- Job: the finger grip on each end of a sliding bar that locks a drone's folding arm. Finger and thumb draw both ends together. The two grips also keep the bar from sliding out endwise.
- Datum: the bar's end face, on its axis.
- Bar end: a stud 5 mm long, with a 2.3 mm neck for the first 1.3 mm and M3 thread beyond.
- Motion: the bar slides 4.5 mm sideways. Springs resist with 6 to 11 N; freeing a tight lock can take about 60 N over both grips.
- Room: two screw heads flank the path and leave 6.2 mm either side of the axis. A wall stands 8.4 mm out from the datum. A cover plate, which the grip slides over, lies 0.3 mm behind the datum.
- It must be easy to see, and must be tightened on the stud with a hand tool.
- Used outdoors, in dry weather. 2,400 needed a year.

About 30 N per grip is a firm pull for a fingertip. It bears on the button's side, and needs an edge to keep it from slipping off the end. It's turned from 6061 bar, 9 mm in diameter and 7.5 mm long, with a groove 2 mm wide and 7.5 mm across at the waist. That leaves 1.7 mm to the screw heads, 0.9 mm to the wall and 0.3 mm to the cover plate.

The M3 thread is 5.5 mm deep, so the 5 mm stud never bottoms and the button seats on the bar's end face. Past the neck, 3.7 mm of thread engages. Medium thread locker keeps the button from shaking loose, which could let the bar slide out. Thrust would still hold the arm up, but it could fold once its rotor slows or stops, in flight or on landing.

A 3 mm hexagon socket, 2 mm deep, is broached in the outer end for a common key. The thread's 2.5 mm tapping hole runs into it but is too small for the broach's pilot, so the outer 2 mm is first drilled out to 3.1 mm. The outer edge has a 0.6 mm chamfer for the fingers. Red anodising makes the locks easy to find against a black airframe.

The part in FreeCAD (millimetres):

```python
"""Lock button."""

import math

import FreeCAD as App
import Part
from FreeCAD import Vector

M3 = 3
BUTTON_D, BUTTON_L, BUTTON_WAIST, BUTTON_GROOVE = 9, 7.5, 7.5, 2
BUTTON_KEY, BUTTON_KEY_L = 3, 2  # hexagon socket

button = Part.makeCylinder(BUTTON_D / 2, BUTTON_L)
top_edges = [e for e in button.Edges if e.CenterOfMass.z > BUTTON_L - 0.01]
button = button.makeChamfer(0.6, top_edges)

groove_base = Vector(0, 0, (BUTTON_L - BUTTON_GROOVE) / 2)  # finger groove
groove = Part.makeCylinder(BUTTON_D, BUTTON_GROOVE, groove_base).cut(
    Part.makeCylinder(BUTTON_WAIST / 2, BUTTON_GROOVE, groove_base)
)
button = button.cut(groove)

button = button.cut(Part.makeCylinder(M3 / 2, BUTTON_L - BUTTON_KEY_L))

key_r = BUTTON_KEY / 2 / math.cos(math.radians(30))
key_points = [
    Vector(
        key_r * math.cos(math.radians(60 * i)),
        key_r * math.sin(math.radians(60 * i)),
        BUTTON_L - BUTTON_KEY_L,
    )
    for i in range(6)
]
key = Part.Face(Part.makePolygon(key_points + key_points[:1]))
button = button.cut(key.extrude(Vector(0, 0, BUTTON_KEY_L)))

result = button
Part.show(result)
```
